- Carries cartons 305 to 320 mm long and 45 to 60 mm square, lying along x, or pans up to 180 mm wide. They slide in over either end.
- Datum: centre of the shelf, in its own plane; x along its length, y across.
- Held by four vertical wires, 3.5 mm, bare low-carbon steel, centred at x = ±162, y = ±110. They can spring outward 1 mm each while the shelf is slid in along x.
- Guard rods above it have their inner faces at y = ±104.8, so the outer cartons lie against those lines.
- Load: 20 N spread out, at worst all on the middle. Sag stays under 3 mm.
- Length available: 400 mm.
- The bender works at a 6 mm centre-line radius and cannot bring a wire's ends past each other.
- Damp kitchen; coated after assembly.
- 200,000 a year, at the lowest cost.

Cartons need support between the guard lines, yet every added cross wire is another piece with two more welds. I bend most of the support into a single flat loop of 3.5 mm C10C wire instead, and add only two cross wires of the same wire.

Each long side steps inward at 82 degrees to a middle straight 207 mm long, leaving 78 mm between the two straights. An outer carton lies on two steps and a pan on both straights. With the loop alone, a carton laid down the middle would fall through the 74.5 mm gap: a 60 mm one up to 7 mm off the centre line, a 45 mm one up to 14 mm. So the two cross wires, 83 mm long, are welded under both middle straights at x = ±80, which costs two pieces and four welds after all. Underneath, they leave the straights clear for a pan. The middle carton lies 2.8 mm lower than the outer ones, so it is held level on the way in and lifted over the end wire on the way out.

With 10 N spread on each straight, sag is 0.75 mm from the straight, 0.35 from the steps and 1.1 from the short straights twisting and bending: 2.2 mm, plus give in the uprights. With all 20 N on the cross wires, the straights give only 0.16 mm and the cross wires 0.07, which makes 1.7 mm in place of 2.2.

The loop is 214.4 mm wide between centres, so it overlaps each upright by the 0.7 mm that a resistance weld sinks. A butt weld closes it in the rear middle straight, which is bent to 210 mm because the weld uses up 3 mm. The cross wires go on after that.

CAD program (FreeCAD, mm):

```python
"""Shelf. A flat loop whose long sides step inward to carry the cartons, with two cross wires under its waist."""

import FreeCAD as App
import Part
from FreeCAD import Vector
from math import radians, sin, tan

WIRE = 3.5           # steel core of every piece, under the coat
BEND_R = 6           # centre-line radius of every bend
SET_DOWN = 0.7       # crossed wires sink together at a weld, to a nugget 3 across
UPSET = 1.5          # wire that a loop's butt weld uses up at each end
WIDTH = 343          # overall, across the shelves as welded
DEPTH = 220          # front to rear upright, between centres: three cartons of 60 fit between the guards
WAIST_L = 207        # middle straights of a shelf
WAIST_W = 78         # between the middle straights
STEP_ANGLE = 82      # bends into and out of the waist
CROSS_X = 80         # middle of the shelf to each cross wire
OVERHANG = 2.5       # a cross wire's end past the middle of its weld, so that the nugget lies on full wire
CHAMFER = 0.5        # cross wire ends, so that the coat covers them
CROSS_L = WAIST_W + 2 * OVERHANG
SHELF_L = WIDTH - WIRE                    # between centres
SHELF_W = DEPTH - 2 * (WIRE - SET_DOWN)   # shelves and guards lie on the inner side of the uprights


def both_halves(right):
    """The corners on the right, then their mirror images on the left."""
    return right + [(-x, y, z) for x, y, z in reversed(right)]


def shelf_corners():
    step_run = (SHELF_W - WAIST_W) / 2 / tan(radians(STEP_ANGLE))
    quarter = [(WAIST_L / 2, WAIST_W / 2), (WAIST_L / 2 + step_run, SHELF_W / 2), (SHELF_L / 2, SHELF_W / 2)]
    return both_halves([(x + UPSET, y, 0) for x, y in quarter] + [(x, -y, 0) for x, y in reversed(quarter)])


def bend(before, corner, after):
    """The arc that rounds a corner of the centre line."""
    back = (before - corner).normalize()
    ahead = (after - corner).normalize()
    half_angle = back.getAngle(ahead) / 2
    setback = BEND_R / tan(half_angle)
    inward = (back + ahead).normalize()
    middle = corner + inward * (BEND_R / sin(half_angle) - BEND_R)
    return Part.Arc(corner + back * setback, middle, corner + ahead * setback).toShape()


corners = [Vector(*p) for p in shelf_corners()]

# A butt weld, dressed flush, closes the loop in its rear middle straight, drawn as bent: longer by UPSET at each end
bends = [bend(corners[i - 1], corners[i], corners[(i + 1) % len(corners)]) for i in range(len(corners))]
edges = []
for i, arc in enumerate(bends):
    last = bends[i - 1]
    straight = Part.LineSegment(last.valueAt(last.LastParameter), arc.valueAt(arc.FirstParameter))
    edges += [straight.toShape(), arc]
path = Part.Wire(edges)

start = edges[0].valueAt(edges[0].FirstParameter)
direction = edges[0].tangentAt(edges[0].FirstParameter)
profile = Part.Wire([Part.makeCircle(WIRE / 2, start, direction)])
loop = path.makePipeShell([profile], True, False)

# Without the cross wires, a carton laid down the middle would fall between the middle straights.
# They are welded under both straights once the loop is closed
cross_wire = Part.makeCylinder(WIRE / 2, CROSS_L, Vector(0, CROSS_L / 2, SET_DOWN - WIRE), Vector(0, -1, 0))
cross_wire = cross_wire.makeChamfer(CHAMFER, [e for e in cross_wire.Edges if isinstance(e.Curve, Part.Circle)])

result = loop.fuse([cross_wire.translated(Vector(CROSS_X, 0, 0)), cross_wire.translated(Vector(-CROSS_X, 0, 0))])
Part.show(result)
```
